One toothed pulley is to serve both ends of a belt axis, 3,000 a year. At the driven end it is pressed on a 13.02 mm steel shaft. At the free end it is pressed over two ball bearings side by side, each 13 mm outside and 5 wide.

The belt has a 2 mm pitch and is 10 mm wide. Its teeth are 0.75 high, 1.3 wide at the root and 0.8 at the tip, and its cords lie 0.25 above the tooth land. The two strands must run 18.5 mm apart, measured at the cords. Flange rings, 21 mm outside, 1.1 thick with a 15.54 mm hole, are pressed on at each end to keep the belt on.

The pulley turns at up to 1,240 rpm, passes 0.6 N m, at its peak 0.92 N m, and takes 215 N of belt pull. The chamber round it is 17 mm wide.

Strands 18.5 mm apart at a 2 mm pitch mean 29 teeth: 58 / π = 18.46 mm. The tooth gaps carry 0.05 mm of room round the belt's teeth. Below them 1.7 mm of metal remains over the bore.

A single bore of 12.99 mm serves both jobs. It is 0.01 mm tight on the bearings and 0.03 mm on the shaft, which has to pass torque.

The body is 12.8 mm long. With a ring at each end, 10.6 mm is left for the 10 mm belt. The seats for the rings are turned to 15.6 mm, just below the bottom of the tooth gaps, so each ring presses on a full round.

Aluminium 6061 is light to spin up and can be had as drawn toothed bar. The teeth then cost no cutting, and sawing, boring, facing and turning the two ring seats finish the pulley.

CAD program (build123d, mm):

```python
"""Belt pulley."""

import math
from build123d import *

PITCH, TEETH = 2, 29
PITCH_R = PITCH * TEETH / (2 * math.pi)
LINE = 0.25                       # cords above the belt's land
TOOTH_H = 0.75
TOOTH_ROOT, TOOTH_TIP = 1.3, 0.8
LAND_R = PITCH_R - LINE
GROOVE_GAP = 0.05                 # room round the belt's tooth
PULLEY_L, PULLEY_BORE = 12.8, 12.99  # pressed on bearings 686
SPIGOT_D, FLANGE_D, FLANGE_T = 15.6, 21, 1.1


def tooth(radius, gap=0.0):
    """Corners of one belt tooth on the land, from one root to the other: (along, depth)."""
    return [(-TOOTH_ROOT / 2 - gap, 0), (-TOOTH_TIP / 2 - gap, TOOTH_H + gap), (TOOTH_TIP / 2 + gap, TOOTH_H + gap), (TOOTH_ROOT / 2 + gap, 0)]


def pulley_outline():
    """29 grooves round the land, the first one at the top: (x, y)."""
    points, r = [], LAND_R - GROOVE_GAP / 2
    for i in range(TEETH):
        turn = math.pi / 2 - 2 * math.pi * i / TEETH
        for a, d in tooth(r, GROOVE_GAP):
            points.append(((r - d) * math.cos(turn) + a * math.sin(turn), (r - d) * math.sin(turn) - a * math.cos(turn)))
    return points


with BuildPart() as p:
    with BuildSketch(Plane.XY.offset(-PULLEY_L / 2)):
        Polygon(*pulley_outline(), align=None)
    extrude(amount=PULLEY_L)
    for z in (-1, 1):
        with BuildSketch(Plane.XY.offset(z * PULLEY_L / 2)):
            Circle(FLANGE_D / 2)
            Circle(SPIGOT_D / 2, mode=Mode.SUBTRACT)
        extrude(amount=-z * FLANGE_T, mode=Mode.SUBTRACT)
    Cylinder(PULLEY_BORE / 2, PULLEY_L, mode=Mode.SUBTRACT)

result = p.part
```
